Two guides carry a sliding battery tray in a drone, one along each side. The same piece should serve left and right; 400 are needed a year.

Datum: the bay floor's top face, at the middle of the guide's screw line. M2.5 screws come up through the floor at y ±40 and ±92. The tray is 2 mm thick, with its underside 8 above the floor and its edge 1.1 outboard of the screw line. It leaves towards one end of y. When it is home, the tray widens beyond y 96 at that end.

Flat posts stand behind the guide, with their faces 2.75 outboard of the screw line. The pack's side is 7.4 inboard. Other screws' heads, 4.5 across, sit on the floor at y ±103.

The pack weighs 6 kg, so a guide takes 60 N at 2 g. The drawn-out tray should still rest on something, and the user enters it by feel. Shake should be small.

Between posts and pack there are about 10 mm, and the guide uses 5.5 of them. Its back lies against the posts, which support it sideways.

A groove 4 deep and 2.4 high takes the tray's edge, with 0.15 at the side and 0.4 in height. The grooved part is 156 long and ends at y ±78, well before the tray widens. The groove's roof flares at both ends, so the tray can be entered by feel.

The sole runs on to 198 at tray height. It supports the tray as it is drawn out and stiffens the floor, and its ends stay clear of the screw heads at y ±103. Small ramps keep the tray from catching there.

Three pockets from the inner side lighten the sole, and the four M2.5 threads stand in the solid between and beyond them. The guide is milled from 6061 and anodised. It is symmetrical end to end, so it fits either side when turned round.

CAD program (FreeCAD, mm):

```python
"""Tray guide. Its groove, toward -x, takes the lower tray's edge; its back lies against two side posts."""

import FreeCAD as App
import Part
from FreeCAD import Vector

M25 = 2.5
PLATE_T = 2
CORNER_R = 2.5
TRAY_UP = 8
TRAY_PLAY = 0.4
BAR_FLARE = (2.5, 1)
GUIDE_L, GUIDE_W, GUIDE_H, GUIDE_GROOVE = 156, 5.5, 12, 4
GUIDE_SOLE_L, GUIDE_RAMP = 198, (4, 1.5)  # the sole runs on under the tray, and stiffens the bay floor
GUIDE_SCREWS_Y, GUIDE_TAP = (-92, -40, 40, 92), 5
GUIDE_POCKETS, GUIDE_POCKET = [(-66, 42), (0, 70), (66, 42)], (5, 4.3)  # y and length; height and depth

inside = -GUIDE_W / 2


def mirrored(half):
    """The corners of an outline that is symmetric about the z axis, from those of its right half."""
    return half + [(-y, z) for y, z in reversed(half)]


def prism(corners, depth):
    """A prism from the inside toward +x, through (y, z) corners."""
    points = [Vector(inside, y, z) for y, z in corners]
    return Part.Face(Part.makePolygon(points + points[:1])).extrude(Vector(depth, 0, 0))


def guide_body():
    end, (run, drop) = GUIDE_SOLE_L / 2, GUIDE_RAMP
    body = prism(mirrored([(end, 0), (end, TRAY_UP - drop), (end - run, TRAY_UP), (GUIDE_L / 2, TRAY_UP), (GUIDE_L / 2, GUIDE_H)]), GUIDE_W)
    corners = [e for e in body.Edges
               if abs(abs(e.CenterOfMass.y) - GUIDE_L / 2) < 1e-4 and abs(e.CenterOfMass.z - TRAY_UP) < 1e-4]
    return body.makeFillet(CORNER_R, corners)


def guide_groove():
    """Its roof flares at both ends, to catch the tray."""
    high, (run, rise) = TRAY_UP + PLATE_T + TRAY_PLAY, BAR_FLARE
    return prism(mirrored([(GUIDE_L / 2 + 2 * run, TRAY_UP), (GUIDE_L / 2 + 2 * run, high + 3 * rise), (GUIDE_L / 2 - run, high)]), GUIDE_GROOVE)


def guide_pocket(y, length):
    height, depth = GUIDE_POCKET
    z, r = TRAY_UP / 2, height / 2
    left, right = y - length / 2 + r, y + length / 2 - r
    a, b = Vector(inside, left, z - r), Vector(inside, right, z - r)
    c, d = Vector(inside, right, z + r), Vector(inside, left, z + r)
    outline = Part.Wire([
        Part.LineSegment(a, b).toShape(),
        Part.Arc(b, Vector(inside, right + r, z), c).toShape(),
        Part.LineSegment(c, d).toShape(),
        Part.Arc(d, Vector(inside, left - r, z), a).toShape(),
    ])
    return Part.Face(outline).extrude(Vector(depth, 0, 0))


guide = guide_body().cut(guide_groove())
for y, length in GUIDE_POCKETS:
    guide = guide.cut(guide_pocket(y, length))
for y in GUIDE_SCREWS_Y:
    guide = guide.cut(Part.makeCylinder(M25 / 2, GUIDE_TAP, Vector(0, y, 0)))

result = guide.removeSplitter()
Part.show(result)
```
